Needed: 40,000 floats a year for a car's fuel gauge. Each one rides on a swinging wire arm and must lie flat on the surface at every level.

- It turns freely on a 2.5 mm wire pin, with 71.3 mm free up to a retaining washer. The first 2 mm of that lie on the wire's bend, of 5 mm centreline radius, and the other 69.3 mm are straight.
- At empty the pin's axis is 13 mm above the tank's floor, and the float must not touch the floor.
- The arm's weight counts as 6 g at the pin.
- Fully submerged in the lightest petrol, 0.72 g/cm3, it must lift at least twice the weight of itself and the arm.
- It enters the tank through a 120 mm opening.
- Ten years in petrol and ethanol blends, -40 to +80 C, knocking against tank walls.

A hollow float sinks after one leak, so this one is closed-cell nitrile foam, blown and cured in a heated mould. It also takes knocks without cracking.

The floor limits the thickness. At 19 mm, the underside clears it by about 3 mm at empty, with the bore's play taken off. The length is 65 mm, which leaves 6.3 mm of the pin's free length for the foam to grow. A width of 41 mm then gives about 46 cm3, which lifts 33 g in the lightest petrol. With foam near 0.18 g/cm3 the float weighs 8.3 g, and the arm adds 6 g, so the ratio is 33 / 14.3 = 2.3. The flat, wide block settles level on the fuel.

A float that filled the pin would not turn freely for ten years. At 71 mm it would have 0.3 mm of end play, but nitrile rubber grows by about 0.5 mm over this length from 20 to 80 C, and each 1% of swelling in fuel adds 0.7 mm, so it would jam between the bend and the washer. The foam is ordered to swell by no more than 25% in volume in petrol and ethanol blends, which is 7.7% in length. On 65 mm that is 5.0 mm, and heat adds 0.5 mm, so 0.8 mm of the 6.3 mm is still free. The underside of a float swollen that far still clears the floor by over 2 mm at empty.

The mould parts across the middle of the length, and the sides draw in by 0.6 degrees toward both ends. A pin in each half cores the bore: 3 mm at the middle, widening to about 3.7 mm at the ends, so it turns loosely on the wire. The long edges have 7 mm radii and the end edges 1 mm, which help the foam to fill and leave no thin corners to tear.

CAD program (FreeCAD, mm):

```python
"""Float."""

import math

import FreeCAD as App
import Part
from FreeCAD import Vector

DRAFT = 0.6
FLOAT_W = 41
FLOAT_L = 65  # leaves 6.3 mm on the pin for heat and swelling
FLOAT_R = 7
FLOAT_T, FLOAT_BORE = 19, 3

height = FLOAT_L / 2
inset = height * math.tan(math.radians(DRAFT))
x, y = FLOAT_W / 2, FLOAT_T / 2
cx, cy = x - FLOAT_R, y - FLOAT_R  # corner axes

# Two drafted slabs make a cross, a quarter cone fills each corner
wide = Part.Face(Part.makePolygon([
    Vector(-x, -cy, 0),
    Vector(x, -cy, 0),
    Vector(x - inset, -cy, height),
    Vector(-x + inset, -cy, height),
    Vector(-x, -cy, 0),
])).extrude(Vector(0, 2 * cy, 0))

thick = Part.Face(Part.makePolygon([
    Vector(-cx, -y, 0),
    Vector(-cx, y, 0),
    Vector(-cx, y - inset, height),
    Vector(-cx, -y + inset, height),
    Vector(-cx, -y, 0),
])).extrude(Vector(2 * cx, 0, 0))

corners = []
for angle, px, py in [(0, cx, cy), (90, -cx, cy), (180, -cx, -cy), (270, cx, -cy)]:
    corner = Part.makeCone(
        FLOAT_R, FLOAT_R - inset, height, Vector(0, 0, 0), Vector(0, 0, 1), 90
    )
    corner.Placement = App.Placement(
        Vector(px, py, 0), App.Rotation(Vector(0, 0, 1), angle)
    )
    corners.append(corner)

half = wide.multiFuse([thick] + corners).removeSplitter().Solids[0]

top_edges = [e for e in half.Edges if e.CenterOfMass.z > height - 0.001]
half = half.makeFillet(1, top_edges)

bore = Part.makeCone(FLOAT_BORE / 2, FLOAT_BORE / 2 + inset, height)
half = half.cut(bore)

result = half.fuse(half.mirror(Vector(0, 0, 0), Vector(0, 0, 1))).removeSplitter()
Part.show(result)
```
